The slide switch of a robot sweeper sits loose on two pegs inside the base, and this part has to hold it there while a thumb works it from below with about 3 N. Take the switch's centre as datum, with heights from the base's underside, in mm. The base's floor is at 1.8. The switch's bracket, 23 × 7.4, lies from 5.7 to 6.2; the pegs come through it at ±9.5 lengthwise, 1.8 across and up to 6.7. The body, 15 × 7.4, ends at 13.7, and three pins 4 apart stand 4.5 above it. Two screw bosses, 5.5 across, end at 9.2, at ±9.6 to the sides, and take 2.6 × 8 tapping screws. The switch comes with its lead soldered on, and the lead's plug, 7.3 × 5.7, must pass through the part. Conditions are dry and indoors, at 200,000 a year.

I make a stepped ABS hood that goes over the switch from above. Its inner step lies at 6.2 mm, on the bracket, and its upper pocket ends at 13.7 mm, on the back of the body. The switch is thus trapped between the hood and the pegs without screws of its own. The pockets leave 0.2 to 0.4 mm all round for easy fitting, since the pegs do the locating.

Two small holes in the step clear the pegs' tips. A crosswise bar carries two ears, hollowed to sit over the base's bosses, so the screws pull the hood down on both sides of the switch.

The slot in the top is 12 × 6.4 mm. It clears the three pins and lets the plug through, so the lead can be soldered before assembly. Walls are 1.5 mm, save for 1.4 mm round the ears and a solid 2.5 to 3.5 mm between each ear's hollow and the pockets, which can sink a little, away from the switch and out of sight. Every hole faces the mould's opening direction, so no slides are needed.

The model, in FreeCAD:

```python
"""Switch cover."""

import math

import FreeCAD as App
import Part
from FreeCAD import Vector

WALL = 1.5
DRAFT = 1.0
CLEAR_D = 2.9
EAR_D = 8.2
SPIGOT_D = 5.8
FLOOR = 1.8
LOW_BOSS_Z = 9.2
SWITCH_Z, SWITCH_L, SWITCH_W, SWITCH_H = 5.7, 15, 7.4, 7.5
BRACKET_L = 23
BRACKET_T = 0.5
BRACKET_HOLES = 19
SWITCH_PIN_PITCH = 4
SWITCH_EAR_Y = 9.6
PLUG_SLOT_W = 6.4  # the cover's slot passes the switch's plug, a JST XHP-2 of 7.3 x 5.7


def slope(angle):
    return math.tan(math.radians(angle))


def outline(length, width, z, corner=0):
    """A centred rectangle at z, with rounded corners if corner is given."""
    x, y = length / 2, width / 2
    if not corner:
        return Part.makePolygon([Vector(-x, -y, z), Vector(x, -y, z), Vector(x, y, z),
                                 Vector(-x, y, z), Vector(-x, -y, z)])
    cx, cy = x - corner, y - corner
    up = Vector(0, 0, 1)
    return Part.Wire([
        Part.makeLine(Vector(-cx, -y, z), Vector(cx, -y, z)),
        Part.makeCircle(corner, Vector(cx, -cy, z), up, 270, 360),
        Part.makeLine(Vector(x, -cy, z), Vector(x, cy, z)),
        Part.makeCircle(corner, Vector(cx, cy, z), up, 0, 90),
        Part.makeLine(Vector(cx, y, z), Vector(-cx, y, z)),
        Part.makeCircle(corner, Vector(-cx, cy, z), up, 90, 180),
        Part.makeLine(Vector(-x, cy, z), Vector(-x, -cy, z)),
        Part.makeCircle(corner, Vector(-cx, -cy, z), up, 180, 270),
    ])


def block(length, width, z0, z1, corner=0, angle=DRAFT):
    """A drafted rectangle, length by width at z0."""
    inset = (z1 - z0) * slope(angle)
    tip = outline(length - 2 * inset, width - 2 * inset, z1, corner - inset if corner else 0)
    return Part.makeLoft([outline(length, width, z0, corner), tip], True, True)


def post(d, z0, z1, x, y, angle=DRAFT):
    """A drafted round post from its root at z0 to its tip at z1, d across at the tip."""
    root = d / 2 + (z1 - z0) * slope(angle)
    return Part.makeCone(root, d / 2, z1 - z0, Vector(x, y, z0))


def rod(d, z0, z1, x, y):
    return Part.makeCylinder(d / 2, z1 - z0, Vector(x, y, z0))


def cup_ear(body, z0, z, x, y):
    """Hollows an ear that reaches down to z0, so that it sits over a boss whose top is at z."""
    body = body.cut(post(SPIGOT_D, z0, z, x, y))
    return body.cut(rod(CLEAR_D, z, z + WALL, x, y))


def slot(length, width, z, height):
    """A slot with round ends, length overall, from z upward."""
    r = width / 2
    c = length / 2 - r
    wire = Part.Wire([
        Part.makeLine(Vector(-c, -r, z), Vector(c, -r, z)),
        Part.Arc(Vector(c, -r, z), Vector(c + r, 0, z), Vector(c, r, z)).toShape(),
        Part.makeLine(Vector(c, r, z), Vector(-c, r, z)),
        Part.Arc(Vector(-c, r, z), Vector(-c - r, 0, z), Vector(-c, -r, z)).toShape(),
    ])
    return Part.Face(wire).extrude(Vector(0, 0, height))


w, step, back = SWITCH_W + 0.8, SWITCH_Z + BRACKET_T, SWITCH_Z + BRACKET_T + SWITCH_H

cover = block(BRACKET_L + 3.8, w + 2 * WALL, FLOOR, step + WALL, 1.5)
cover = cover.fuse(block(SWITCH_L + 4, w + 2 * WALL - 0.2, step, back + WALL, 1.5))
cover = cover.fuse(block(EAR_D + 0.6, 2 * SWITCH_EAR_Y + EAR_D + 0.6, FLOOR, LOW_BOSS_Z + WALL, EAR_D / 2))
cover = cover.removeSplitter()
cover = cover.cut(block(BRACKET_L + 0.8, w, FLOOR, step))
cover = cover.cut(block(SWITCH_L + 0.8, w - 0.2, step, back))
for y in (-SWITCH_EAR_Y, SWITCH_EAR_Y):
    cover = cup_ear(cover, FLOOR, LOW_BOSS_Z, 0, y)
for x in (-BRACKET_HOLES / 2, BRACKET_HOLES / 2):
    cover = cover.cut(rod(2.2, step, step + 0.6, x, 0))
cover = cover.cut(slot(2 * SWITCH_PIN_PITCH + 4, PLUG_SLOT_W, back, WALL))

result = cover.removeSplitter()
Part.show(result)
```
